- Leads a servo's cable out through a thin metal wall, guards it against the edge and keeps a pull off the solder joints.
- Cable: three round wires of 1.1 mm, side by side, stacked along the notch's depth.
- Wall: 2.5 mm thick, with a notch 2.4 mm wide and 4.4 mm deep. A flat cover closes the notch flush with the wall's edge.
- Inside, a circuit board stands 0.9 mm behind the wall.
- Outside, a gap 7.8 mm long in a neighbouring frame leaves room for it, centred within 0.1 mm of the notch.
- The cable bends right outside the wall. Up to 45 °C, dry.
- It is threaded on the cable before soldering and laid on the cover; the notched wall is then lowered over it.
- 4,000 a year.

Grip comes from squeezing. The neck is 2.7 × 4.7 mm in a notch of 2.4 × 4.4 mm, so lowering the wall presses it onto the wires, which lie in a 3.3 × 1.1 mm slot. That calls for a soft material, and TPE can be injection moulded in two halves with one slide for the slot.

A flange outside, 6.1 × 4 mm and 1 mm thick, laps the seam by 0.85 mm and stops the grommet from being pushed in. An anchor inside, 4 mm wide, stops it from being pulled out. It is only 0.7 mm thick and so stays 0.2 mm off the board.

Beyond the flange a sleeve tapers from 5 to 4.5 mm in height and ends 3.1 mm from the wall. It leaves 0.6 to 0.8 mm of rubber round the wires just behind its tip, which the 0.4 mm rounding thins to 0.2 to 0.4 mm at the end face. So the cable bends over a soft edge, rounded on the outside but square at the slot's mouth.

The part in build123d (millimetres):

```python
"""Grommet."""

from build123d import *

CASE_W = 30
LOWER_H = 18.3
EDGE = 0.2  # the sleeve tapers so much less in width than in height
BASE_Z = 6.3  # base of the case above the frame's lower edge
MIDDLE_Z = BASE_Z + LOWER_H
BAY_X1 = 12.5
LEAD_Z, WIRE = BASE_Z + 16.1, 1.1
FLANGE_H, FLANGE_L, FLANGE_T = 6.1, 1, 4
SLEEVE_H, SLEEVE_TIP_H, SLEEVE_L, SLEEVE_T, GROMMET_R = 5, 4.5, 3.1, 2.7, 0.4
NOTCH_W, SQUEEZE, ANCHOR_L = 2.4, 0.3, 0.7  # the squeezed neck grips the lead
NOTCH_DEPTH = 2 * (MIDDLE_Z - LEAD_Z)


def grommet_body():
    """x runs along the lead, from the outer face of the case."""
    neck_l, neck_h = CASE_W / 2 - BAY_X1, NOTCH_DEPTH + SQUEEZE
    with BuildPart() as body:
        with BuildSketch(Plane.YZ):
            RectangleRounded(FLANGE_T, FLANGE_H, 2 * GROMMET_R)
        extrude(amount=FLANGE_L)
        fillet(body.faces().sort_by(Axis.X)[-1].edges(), GROMMET_R)
        with BuildSketch(Plane.YZ.offset(FLANGE_L)):
            RectangleRounded(SLEEVE_T + SLEEVE_H - SLEEVE_TIP_H - EDGE, SLEEVE_H, 2 * GROMMET_R)
        with BuildSketch(Plane.YZ.offset(SLEEVE_L)):
            RectangleRounded(SLEEVE_T, SLEEVE_TIP_H, 2 * GROMMET_R)
        loft()
        fillet(body.faces().sort_by(Axis.X)[-1].edges(), GROMMET_R)
        with BuildSketch(Plane.YZ):  # neck, squeezed in the notch
            RectangleRounded(NOTCH_W + SQUEEZE, neck_h, GROMMET_R)
        extrude(amount=-neck_l)
        with BuildSketch(Plane.YZ.offset(-neck_l)):  # anchor behind the wall
            RectangleRounded(FLANGE_T, neck_h, GROMMET_R)
        extrude(amount=-ANCHOR_L)
    return body.part


with BuildPart() as grommet:
    add(grommet_body())
    with BuildSketch(Plane.YZ):
        SlotOverall(3 * WIRE, WIRE, rotation=90)
    extrude(amount=FLANGE_H, both=True, mode=Mode.SUBTRACT)

result = grommet.part
```
